Four brackets hold a shelf at the bow of an underwater vehicle. Measure from the front face and underside of the aluminium cross member that they are welded to; it is 100 mm high. The shelf's underside lies 490 mm up, and the shelf reaches 320 mm forward. From 115 mm up, a float block stands 3 mm behind the front face's plane, so nothing may reach back there. Shelf, foam blocks, lamps and camera weigh about 100 kg in air, centred 160 mm forward. At the outer brackets a 7 mm lamp lead must cross, 70 mm forward and 66 mm below the shelf. Manipulators fold up between the brackets. The yearly need is 48, for use in sea water.

Each bracket can be welded to the frame only over the lowest 100 mm, so it is a cantilever that stands up from there. I cut it from 12 mm plate of 6061-T6, the same alloy as the frame, with no bends.

It is 50 mm deep at the foot and widens upward to 300 mm under the shelf, which leaves the shelf's front edge 20 mm clear. At the top of the weld the plate is 68 mm deep. A quarter of the shelf's moment, 1,000 N x 160 mm / 4 = 40 N·m, bends it there with about 4 MPa, so knocks have plenty in reserve.

A 70 mm hole lies where the lamp lead crosses. All four brackets have it, so there is only one piece to cut and none can be fitted in the wrong place.

The model, in FreeCAD:

```python
"""Bow cheek: one of the four brackets, drawn from the side.

x is forward and y up, from the vehicle's origin: the cross member's front face lies at x = 1320, its underside at y = 1035.
"""

import FreeCAD as App
import Part
from FreeCAD import Vector

BOX = 100
TOP_END = 1320
DECK_T = 15
DECK_Z = 1150  # the float sits here
FRAME_TOP = DECK_Z - DECK_T
FLOAT_TOP = 1890
BOW_FLOAT_L = 316
BOW_FLOAT_H = 350
SHELF_Z = FLOAT_TOP - BOW_FLOAT_H
SHELF_T = 15
SHELF_END = TOP_END + BOW_FLOAT_L + 4
CHEEK_T = 12


def outline(points, thickness):
    """Makes a plate from a polygon in the XY plane."""
    corners = [Vector(x, y, 0) for x, y in points]
    wire = Part.makePolygon(corners + corners[:1])
    return Part.Face(wire).extrude(Vector(0, 0, thickness))


under = SHELF_Z - SHELF_T
cheek = outline([(TOP_END, FRAME_TOP - BOX), (TOP_END + 50, FRAME_TOP - BOX), (TOP_END + 110, under - 150), (SHELF_END - 20, under - 35), (SHELF_END - 20, under), (TOP_END, under)], CHEEK_T)
cheek = cheek.cut(Part.makeCylinder(70 / 2, CHEEK_T, Vector(TOP_END + 70, under - 70, 0)))

result = cheek
Part.show(result)
```
